Weatherproof housings for two cameras sit at the ends of a robot's tilt shaft, and this part is the body of each, open at front and back. The camera is 50 mm wide, on the centre line. It reaches up to 112 mm behind the front cap's face, of which the rear cap's hollow takes up to 11 mm. In the inner side wall a hub with a 27.9 mm spigot is held by four M4 screws on a 42 mm circle; it stands 14 mm into the housing, and 3 mm leads must pass between it and the camera. A 4 mm stop pin leaves through that wall, 21 mm above the shaft.

Caps close both ends on O-rings, each in a groove 2 mm wide round the cap's spigot, which is 89.6 mm square. Four M5 screws inside, 76 mm apart both ways, pull them together. A knock of 100 N toward the rear may catch the outer wall at the shaft's height. 240 a year.

The width follows from the inside: 50 mm of camera, plus 14 mm of hub and 6 mm for the leads on one side, and the same on the other to keep the lens central. That makes 90 mm. With 3 mm walls the tube is 96 mm square, with 10 mm outer corners.

An extrusion in 6063-T6 gives this section in one piece, with no joint to leak, so I only saw it to 107 mm and face both ends. It is no stock size, though: it needs a die of its own. A year's 240 take only about 26 m, or 75 kg, so the mill's smallest run may last for years. The cap's O-ring presses on the inner 1.8 mm of the wall's end, and the outer 1.2 mm takes the cap metal to metal. A thinner wall would lose one or the other.

A knock on the outer wall acts 93 mm from the hub's seat. Its 9.3 N m pulls each of two M4 screws with about 157 N. One wall alone is drilled: 28 mm for the spigot, four 4.5 mm holes and one of 4.1 mm for the pin. The faced ends stay free of powder coat.

The part in FreeCAD (millimetres):

```python
"""Camera tube. The origin is its middle, on the shaft's axis; z is up, and the open ends face -y and +y. The wall at -x is the inner one, which takes the hub."""

import FreeCAD as App
import Part
from FreeCAD import Vector
from math import cos, radians, sin, tau

CLEAR = {2: 2.4, 3: 3.4, 4: 4.5, 5: 5.5, 6: 6.6, 8: 9, 10: 11, 12: 13, 16: 16.5, 22: 22.5}
CAMERA_SIZE = 96
CAMERA_R = 10
CAMERA_WALL = 3
CAMERA_TUBE = 107
CAMERA_HUB_PCD = 42
STOP_R = 21
X = Vector(1, 0, 0)


def ring_of(count, pcd, start=0):
    return [(pcd / 2 * cos(radians(start) + tau * k / count), pcd / 2 * sin(radians(start) + tau * k / count)) for k in range(count)]


def on_x(x, points):
    return [(x, y, z) for y, z in points]


def rounded_bar(size, r):
    """A square bar along y, centred on the origin, with its long edges rounded."""
    bar = Part.makeBox(size, CAMERA_TUBE, size, Vector(-size / 2, -CAMERA_TUBE / 2, -size / 2))
    return bar.makeFillet(r, [e for e in bar.Edges if e.BoundBox.YLength > 1])


def drill(shape, d, points, way, depth):
    """Holes from the points along way."""
    return shape.cut([Part.makeCylinder(d / 2, depth, Vector(*p), way) for p in points])


CAMERA_HUB_SCREWS = ring_of(4, CAMERA_HUB_PCD, 45)

wall = -CAMERA_SIZE / 2
p = rounded_bar(CAMERA_SIZE, CAMERA_R)
p = p.cut(rounded_bar(CAMERA_SIZE - 2 * CAMERA_WALL, CAMERA_R - CAMERA_WALL))
p = drill(p, 28, [(wall, 0, 0)], X, CAMERA_WALL)
p = drill(p, CLEAR[4], on_x(wall, CAMERA_HUB_SCREWS), X, CAMERA_WALL)
p = drill(p, 4.1, [(wall, 0, STOP_R)], X, CAMERA_WALL)

result = p.removeSplitter()
Part.show(result)
```
